- Job: hold up a sprung track in a robot's feeder when nothing lies under it, and let an operator in gloves raise the track by 5 mm.
- Two upright rods carry the track. Each ends in an M10 × 1.5 thread that rises through a 10.5 mm hole in a bridge bar 40 mm wide.
- Two of these pieces sit on each rod, the upper one locking the lower.
- About 45 mm of thread stands free above them when the track is down.
- Springs and track pull each rod down with up to 300 N.
- Wet, dirty surroundings, no tools at hand.

Four go into each robot, twenty a year.

What settles the diameter is a gloved hand. On oiled rods, at a friction of 0.15, raising the track against 300 N takes 0.31 N·m in the thread and 0.15 × 300 N × 10 mm = 0.45 N·m under the broad face, 0.76 N·m in all. On a 28 mm rim that is 54 N at the fingers, which a hand can give if the rim is knurled. The rim also stays 6 mm inside each edge of the 40 mm bar.

Height is 5 mm, a little over three turns of M10 × 1.5. That is ample for 300 N, and the second nut shares the thread only as a lock. A stacked pair takes 10 mm of rod.

The shape is a ring with 0.5 mm chamfers on all four edges, so that either face can go down on the bar. On a smooth rim a wet glove would slip: at a friction of 0.2, finger and thumb would each have to press with 54 N / (2 × 0.2) = 135 N, more than most hands can pinch. So the rim has a straight knurl, 88 V grooves 1 mm apart and 0.4 mm deep, which lie square to the pull of the fingers. The glove sinks into them and bears on their flanks; counted as a friction of 0.5, that brings the pinch down to 54 N. The grooves run out in the chamfers and leave both faces whole. The 28 mm are measured over the knurl. Stainless 303 turns and taps cleanly and needs no coating in the wet.

The model, in FreeCAD:

```python
"""Knurled nut."""

import math
import FreeCAD as App
import Part
from FreeCAD import Vector

LEAD_IN = 0.5
ROD_THREAD = 10
NUT_D, NUT_H = 28, 5  # on oiled rods, turned both at once
KNURLS, KNURL_DEPTH = 88, 0.4  # V grooves of 90 degrees along the rim, 1 mm apart; they run out in its chamfers


def chamfered(corners):
    """Corners (r, z) of a turned section; a third number breaks that corner."""
    points = []
    for k, (r, z, *edge) in enumerate(corners):
        for other in (corners[k - 1], corners[(k + 1) % len(corners)]) if edge else ():
            share = edge[0] / math.dist((r, z), other[:2])
            points.append((r + (other[0] - r) * share, z + (other[1] - z) * share))
        if not edge:
            points.append((r, z))
    return points


def section(corners):
    points = [Vector(r, 0, z) for r, z in chamfered(corners)]
    return Part.Face(Part.makePolygon(points + points[:1]))


def ring_section(bore, outside, z0, z1, edge=0.3):
    return [(bore / 2, z0, edge), (outside / 2, z0, edge), (outside / 2, z1, edge), (bore / 2, z1, edge)]


def knurled_nut_section():
    return ring_section(ROD_THREAD, NUT_D, 0, NUT_H, LEAD_IN)


def knurl_grooves():
    """Squares set cornerwise on the rim; their inner halves cut the grooves."""
    r, d = NUT_D / 2, KNURL_DEPTH
    corners = [Vector(r - d, 0, 0), Vector(r, -d, 0), Vector(r + d, 0, 0), Vector(r, d, 0)]
    square = Part.Face(Part.makePolygon(corners + corners[:1]))
    groove = square.extrude(Vector(0, 0, NUT_H))
    return [groove.rotated(Vector(0, 0, 0), Vector(0, 0, 1), (k + 0.5) * 360 / KNURLS) for k in range(KNURLS)]


nut = section(knurled_nut_section()).revolve(Vector(0, 0, 0), Vector(0, 0, 1), 360)
# The seam of the turned faces lies in a groove, so that it splits no land of the rim
nut = nut.rotated(Vector(0, 0, 0), Vector(0, 0, 1), 180 / KNURLS)
nut = nut.cut(knurl_grooves())

result = nut
Part.show(result)
```
